Folding blade antennas stand out from both sides of a drone, and each screws on to an SMA bulkhead jack that this piece holds. It sits on a flat brace 4 mm thick and 12 wide, fixed from below by two 2.9 x 13 thread-forming screws 16 mm apart. With the datum midway between them on the brace's top, the jack points outboard at z = 10; it has a 6.35 mm thread and a hexagon 8 mm across flats, and its thin lead arrives from inboard. People fold the antenna by hand and tighten its plug in the field, so the jack must not turn. Two per aircraft make 300 a year.

The jack turning in its seat is the failure to prevent, since that would twist off its lead. A slot 8.3 mm wide grips the hexagon's flats, and is open inboard and on top so that jack and lead go in together. The jack's thread passes a 3 mm panel on the outboard side, where its nut clamps it.

Round this slot I put a plain block, 24 x 19 mm and 19 high, printed in PA12 powder. Pilot holes of 2.3 mm, 11 deep, take the 9 mm of screw that passes the brace, and leave 2.7 mm of wall beside the slot. The 6.5 mm panel hole is drilled after printing, because a sintered bore is too rough and uncertain for a close fit. Rounded corners and a chamfered top suit hands.

The part in CadQuery (millimetres):

```python
"""Antenna holder. Stands on a side brace; +y points outboard."""

import cadquery as cq

SIDES = (1, -1)
PILOT = 2.3
SMA_HOLE = 6.5
SMA_AF = 8
SMA_KEY = SMA_AF + 0.3
BRACE_PAD = (48, 12)
HOLDER_SCREWS = 16
HOLDER_H = 19
HOLDER_OUT = 13
HOLDER_SMA_Z = 10
PANEL_T = 3

screws, half = [(side * HOLDER_SCREWS / 2, 0) for side in SIDES], HOLDER_SCREWS / 2 + 4

piece = (
    cq.Workplane("XY", origin=(0, -BRACE_PAD[1] / 2, 0))
    .box(2 * half, BRACE_PAD[1] / 2 + HOLDER_OUT, HOLDER_H, centered=(True, False, False))
    .edges("|Z")
    .fillet(3)
    .faces(">Z")
    .edges()
    .chamfer(1.5)
)

# its walls hold the jack's flats
pocket = cq.Workplane("XY", origin=(0, -BRACE_PAD[1] / 2, 3)).box(
    SMA_KEY,
    BRACE_PAD[1] / 2 + HOLDER_OUT - PANEL_T,
    HOLDER_H - 3,
    centered=(True, False, False),
)
sma_hole = (
    cq.Workplane("XZ", origin=(0, HOLDER_OUT, HOLDER_SMA_Z))
    .circle(SMA_HOLE / 2)
    .extrude(HOLDER_OUT)
)
pilots = cq.Workplane("XY").pushPoints(screws).circle(PILOT / 2).extrude(11)

result = piece.cut(pocket).cut(sma_hole).cut(pilots)
```
